- Joins two arms of a drone to its frame, between decks 74 mm apart.
- Datum: mid-height, on the side member's line. That member ends at x −60.2; an end member stops at y −70.2.
- Arm roots are tubes of 55.9 mm with a 48 mm bore. One lies along +y and ends 50 mm from the datum; the other lies 21° from +x towards +y and ends at 96 mm.
- Deck holes, M5: (−52, −62) and (−52, 14); also ±31 mm beside the arms' axes, at 54 and 100 mm along the first and 100 and 146 mm along the second. Dowels of 8 mm: ±19 mm, at 100 and 146 mm.
- Two cable looms, 18 mm wide and 21 mm high, enter through the −x side at y −20 and −40 and go on into the tubes.
- Load: 730 N upward on each arm, at 1,400 and 1,328 mm.
- Outdoors; 240 a year.

Each arm root needs two supports well apart. I mill the node from 7075-T6 and bore each socket through two 20 mm walls with a 26 mm gap between them. The 56 mm bore goes 60 mm deep, where a ledge with a 48 mm bore stops the tube and lets the loom through.

The first arm's face lies at 110 mm, so its moment there is 730 N × 1.29 m = 942 N m. With 43 mm between the middles of the two seats, that is 22 kN. On the inner seat, 56 by 14 mm, it bears at 28 MPa.

Most other walls are 5 mm, with more metal round the two back screws, and the middle is open from top to bottom, since the decks close it. That suits milling from both faces; the slanted socket is then bored on an angle plate. A window of 40 by 52 mm admits both looms. The arms' M5 threads pass beside the bores; the reamed dowel holes are 11 mm deep and stop short of them.

CAD program (CadQuery, mm):

```python
"""Corner node."""

import math
import cadquery as cq

WEB_H = 74
DOWEL, DOWEL_Y, DOWEL_FIT, DOWEL_DEPTH = (8, 12), 19, 0.02, 11  # four dowels in each face of a node take the 21 kN that its arms put into a deck; all dowel holes are reamed through deck and block together
NODE_BACK, NODE_IN, NODE_WALL, NODE_BACK_SCREWS = 60, 70, 5, [(-52, -62), (-52, 14)]  # walls of the node between the decks
NODE_DEPTH, ROOT_SEAT = 66, 60  # each arm's root lies in two walls of the node, which take its moment of 940 N m
NODE_WINDOW = (-30, 40, 52)  # cable window: centre, width, height
END_ANGLE = 21
SIDE_MOUTH, END_MOUTH = 356, 402  # from the node's centre
SOCKET_W = 80
SOCKET_L = 246
BLOCK_T = 20
BLOCK_SCREW_Y = 31
SPIGOT_D = 56
ROOT_BORE = 48
SIDES = (1, -1)


def blend(before, corner, after, radius):
    """Start, middle and end of the arc that rounds a corner."""
    a, b = (before - corner).normalized(), (after - corner).normalized()
    half = a.getAngle(b) / 2
    return corner + a * (radius / math.tan(half)), corner + (a + b).normalized() * (radius / math.sin(half) - radius), corner + b * (radius / math.tan(half))


def outline(corners):
    """A closed wire through corners (x, y, radius of that corner)."""
    points = [cq.Vector(x, y) for x, y, _ in corners]
    arcs = [blend(points[k - 1], p, points[(k + 1) % len(points)], corners[k][2]) for k, p in enumerate(points)]
    wire = cq.Workplane("XY").moveTo(arcs[-1][2].x, arcs[-1][2].y)
    for start, middle, end in arcs:
        wire = wire.lineTo(start.x, start.y).threePointArc(middle, end)
    return wire.close()


def on_end_arm(s, t, *radius):
    """A point s along the end arm and t beside it, from the node's centre."""
    c, d = math.cos(math.radians(END_ANGLE)), math.sin(math.radians(END_ANGLE))
    return (s * c - t * d, s * d + t * c, *radius)


def end_arm_edge(x, t):
    """Where the line t beside the end arm crosses x."""
    return (x * math.sin(math.radians(END_ANGLE)) + t) / math.cos(math.radians(END_ANGLE))


SIDE_FACE, END_FACE = SIDE_MOUTH - SOCKET_L, END_MOUTH - SOCKET_L


def in_node(deep, y):
    """A pair of points so deep behind each of the node's two faces."""
    return [p for s in SIDES for p in ((s * y, SIDE_FACE - deep), on_end_arm(END_FACE - deep, s * y))]


NODE_SCREWS = NODE_BACK_SCREWS + in_node(BLOCK_T / 2, BLOCK_SCREW_Y) + in_node(NODE_DEPTH - BLOCK_T / 2, BLOCK_SCREW_Y)
NODE_DOWELS = in_node(BLOCK_T / 2, DOWEL_Y)
TAP_DEPTH = {3: 13, 4: 14, 5: 15}

half, back, inner = SOCKET_W / 2, -NODE_BACK, SOCKET_W / 2 - NODE_WALL
rim = [(back, -NODE_IN, 6), (back, 22, 20), (-half, 50, 20), (-half, SIDE_FACE, 2), (half, SIDE_FACE, 2), (half, end_arm_edge(half, half), 16),
       on_end_arm(END_FACE, half, 2), on_end_arm(END_FACE, -half, 2), on_end_arm(45, -half, 20), (20, -NODE_IN, 12)]
side, end = SIDE_FACE - NODE_DEPTH, END_FACE - NODE_DEPTH
crotch = (side * math.cos(math.radians(END_ANGLE)) - inner) / math.sin(math.radians(END_ANGLE))
middle = [(back + NODE_WALL, NODE_WALL - NODE_IN, 26), (back + NODE_WALL, 0, 10), (-inner, 22, 20), (-inner, side, 8), (crotch, side, 20),
          on_end_arm(end, inner, 8), on_end_arm(end, -inner, 8), on_end_arm(43, -inner, 20), (17.5, NODE_WALL - NODE_IN, 12)]

node = outline(rim).extrude(WEB_H / 2, both=True).cut(outline(middle).extrude(WEB_H / 2, both=True))

# pocket and stepped bore of each arm
for face, angle in ((SIDE_FACE, 90), (END_FACE, END_ANGLE)):
    pocket = (
        cq.Workplane("XY")
        .box(NODE_DEPTH - 2 * BLOCK_T, 2 * inner, WEB_H)
        .edges("|Z")
        .fillet(8)
        .translate((face - NODE_DEPTH / 2, 0, 0))
    )
    seat = cq.Workplane("YZ", origin=(face, 0, 0)).circle(SPIGOT_D / 2).extrude(-ROOT_SEAT)
    bore = cq.Workplane("YZ", origin=(face, 0, 0)).circle(ROOT_BORE / 2).extrude(-(NODE_DEPTH + 4))
    for tool in (pocket, seat, bore):
        node = node.cut(tool.rotate((0, 0, 0), (0, 0, 1), angle))

# cable window
node = node.cut(
    cq.Workplane("YZ", origin=(-NODE_BACK, NODE_WINDOW[0], 0))
    .rect(*NODE_WINDOW[1:])
    .extrude(NODE_WALL + 5)
    .edges("|X")
    .fillet(6)
)

# screw and dowel holes under both decks
for d, depth, points in ((5, TAP_DEPTH[5] - 2, NODE_SCREWS), (DOWEL[0] - DOWEL_FIT, DOWEL_DEPTH, NODE_DOWELS)):
    for s in SIDES:
        node = node.cut(
            cq.Workplane("XY", origin=(0, 0, s * WEB_H / 2))
            .pushPoints(points)
            .circle(d / 2)
            .extrude(-s * depth)
        )

result = node
```
